A relief valve on a steam vessel is set by this piece, which is turned from above with the vessel hot and under pressure, then held still while a locking cap is run down over it. From the top of the barrel, which is tapped M18×1 for 11 mm: a 13 mm spring plate bears up at 6 mm below with 4.4 N when set to 1.5 bar, each millimetre changes the setting by 0.19 bar, and it must not go above 1.7 bar. The cap has an M10×1 thread from 4.5 to 10 mm above, over a 20 mm pocket, and a 5.5 mm valve rod slides 4 mm through the middle, its tip showing at 24 mm; we make 1,500 a year.

Everything here is round about one axis, so it is turned from C360 brass, with only the hexagon milled, and nickel-plated.

The lower end screws into the barrel on M18×1 and presses on the spring plate. Above it a 19.5 mm flange stands 1 mm clear of the barrel at 1.5 bar. One more turn lands it there, at about 1.7 bar with a spring of nominal strength. That stop is metal on metal, but it limits travel, not pressure: with a spring 5% too strong it lands at 1.69 × 1.05 = 1.77 bar, which is too high. So each valve must be tested with this piece screwed right down. If it opens above 1.7 bar, the lower end is faced back until it doesn't, by about 0.4 mm for such a spring.

Next comes the M10×1 thread for the cap, then an 8 mm hexagon, 7.5 mm tall. Its corners are turned to 8.8 mm so that the cap's thread passes over them.

A 5.7 mm bore runs the full 25.5 mm and guides the rod. The top ends 4.5 mm below the rod's tip, which leaves the tip in sight.

The model, in OpenSCAD:

```openscad
// Safety adjuster.

$fn = 96;
eps = 0.01;

M10F = [10, 1];
M18F = [18, 1];
RELIEF = 2;
KEY_AF = 8;
KEY_D = 8.8;
KEY_Z = 66;
ADJUSTER_TOP = 73.5;
BARREL_TOP = 54;
PLATE_T = 2;
GUIDE_D = 5.7;
// screwed right down, the adjuster's flange lands on the barrel
ADJUST_DOWN = 1;
FLANGE_D = 19.5;
FLANGE_T = 1;
NECK_TOP = 63.5;
SPRING_Z = 20;
SPRING_L = 26;

function root(thread) = thread[0] - 1.3 * thread[1];

// Lead-in of a threaded end.
function lead(thread) = (thread[0] - root(thread)) / 2;

// Half section through rows of [diameter, z].
module section(rows) {
    polygon([for (row = rows) [row[0] / 2, row[1]]]);
}

// Half section of a turned outline, closed along its axis.
module solid(outline) {
    section(concat([[0, outline[0][1]]], outline, [[0, outline[len(outline) - 1][1]]]));
}

module ring(outer, inner, z0, z1) {
    section([[inner, z0], [inner, z1], [outer, z1], [outer, z0]]);
}

module relief(thread, z, width = RELIEF) {
    ring(thread[0] + 1, root(thread), z, z + width);
}

PLATE_Z = SPRING_Z + SPRING_L;
FLANGE_Z = BARREL_TOP + ADJUST_DOWN;
ADJUSTER = [
    [KEY_D - 1, ADJUSTER_TOP],
    [KEY_D, ADJUSTER_TOP - 0.5],
    [KEY_D, NECK_TOP],
    [M10F[0], NECK_TOP - lead(M10F)],
    [M10F[0], FLANGE_Z + FLANGE_T],
    [FLANGE_D, FLANGE_Z + FLANGE_T],
    [FLANGE_D, FLANGE_Z],
    [M18F[0], FLANGE_Z],
    [M18F[0], PLATE_Z + PLATE_T + lead(M18F)],
    [root(M18F), PLATE_Z + PLATE_T]
];

module around_hexagon() {
    translate([0, 0, KEY_Z])
        linear_extrude(ADJUSTER_TOP - KEY_Z + eps)
            difference() {
                circle(r = KEY_AF);
                circle(d = KEY_AF / cos(30), $fn = 6);
            }
}

module adjuster() {
    difference() {
        rotate_extrude()
            difference() {
                solid(ADJUSTER);
                relief(M10F, FLANGE_Z + FLANGE_T);
                relief(M18F, FLANGE_Z - RELIEF);
            }
        around_hexagon();
        translate([0, 0, PLATE_Z + PLATE_T - eps])
            cylinder(d = GUIDE_D, h = ADJUSTER_TOP - PLATE_Z - PLATE_T + 2 * eps);
    }
}

adjuster();
```
